- Anchors a 5 mm PVC-jacketed video lead where it leaves a small plastic case, and keeps a 40 N pull off the conductors.
- The case wall is 1.6 thick. Its opening is 10.7 wide and 7.4 high, split at mid-height between two shells that close round this part. The sides of the opening lean in 0.3 per mm above and below the split.
- Measured from the opening's centre, the floor inside is 4.0 below, and the rim outside 4.5 below.
- A circuit board's edge is 4.5 behind the wall's inner face.
- A similar lead leaves 22 to one side.
- Outside the wall, at most 25 of stiff length.
- Handled daily, indoors. 10,000 a year.

A 40 N pull has to pass from the jacket to the case wall. I mould soft PVC straight onto the lead, because it welds to a PVC jacket, and part the mould through the lead's axis.

A groove 1.8 mm wide takes the 1.6 mm wall. Its neck, 10.5 x 7.2 mm, leaves 0.1 mm all round in the opening. Behind it sits a flange 3.5 mm thick. The floor rules out a taller flange, so it is 7.6 mm high but 15.5 mm wide, and catches 2.4 mm of wall on each side. The bearing area is about 2 x 2.4 x 7.4 = 35.5 mm², which gives 1.1 MPa.

Outside, a 20 mm block narrows from 15.5 to 11.5 mm and leads the cable away from the wall. The jacket is covered over 25.3 mm, or 397 mm², so the weld sees only 0.1 MPa. That weld still needs a pull test.

The part in CadQuery (millimetres):

```python
"""VGA relief."""

import math
import cadquery as cq

END_WALL = 1.6
GAP = 0.2
VGA_LEAD_D = 5
RELIEF_L, RELIEF_ROOT, RELIEF_TIP, RELIEF_R = 20, (15.5, 8.6), (11.5, 8.4), 2.5
RELIEF_NECK, RELIEF_FLANGE, FLANGE_T = (10.5, 7.2), (15.5, 7.6), 3.5
RELIEF_IN = END_WALL + GAP + FLANGE_T


def prism(section, y0, y1):
    return cq.Workplane("XZ", origin=(0, y0, 0)).placeSketch(section).extrude(y0 - y1)


def blend(root, tip, length):
    """A ruled body from the root section at y = 0 to the tip section at y = length."""
    return (
        cq.Workplane("XY")
        .placeSketch(root, tip.moved(cq.Location(cq.Vector(0, 0, length))))
        .loft(ruled=True)
        .rotate((0, 0, 0), (1, 0, 0), -90)
    )


def drafted(body, y0, y1):
    """The body with its two end faces, at y0 and y1, leaning in from the parting plane."""
    width, height = RELIEF_ROOT
    lean = height * math.tan(math.radians(1))
    leaning = (
        cq.Workplane("YZ")
        .polyline([
            (y0, 0), (y0 + lean, -height), (y1 - lean, -height),
            (y1, 0), (y1 - lean, height), (y0 + lean, height),
        ])
        .close()
        .extrude(width, both=True)
    )
    return body.intersect(leaning)


def parted(size, r, lean):
    """A rounded section that is widest on the parting line."""
    x, z = size[0] / 2, size[1] / 2
    return (
        cq.Sketch()
        .polygon([
            (x, 0), (x - lean * z, z), (lean * z - x, z),
            (-x, 0), (lean * z - x, -z), (x - lean * z, -z), (x, 0),
        ])
        .vertices(">Y or <Y")
        .fillet(r)
        .reset()
    )


def relief_section(size):
    return parted(size, 0.8, lean=0.3)


lead_d = VGA_LEAD_D

relief = drafted(
    blend(parted(RELIEF_ROOT, RELIEF_R, lean=0.12), parted(RELIEF_TIP, RELIEF_R, lean=0.12), RELIEF_L),
    0,
    RELIEF_L,
)
flange = drafted(
    prism(relief_section(RELIEF_FLANGE), -RELIEF_IN, FLANGE_T - RELIEF_IN),
    -RELIEF_IN,
    FLANGE_T - RELIEF_IN,
)
neck = prism(relief_section(RELIEF_NECK), 1 - RELIEF_IN, 1)
lead = cq.Workplane("XZ", origin=(0, -RELIEF_IN, 0)).circle(lead_d / 2).extrude(-(RELIEF_IN + RELIEF_L))

result = relief.union(neck).union(flange).cut(lead)
```
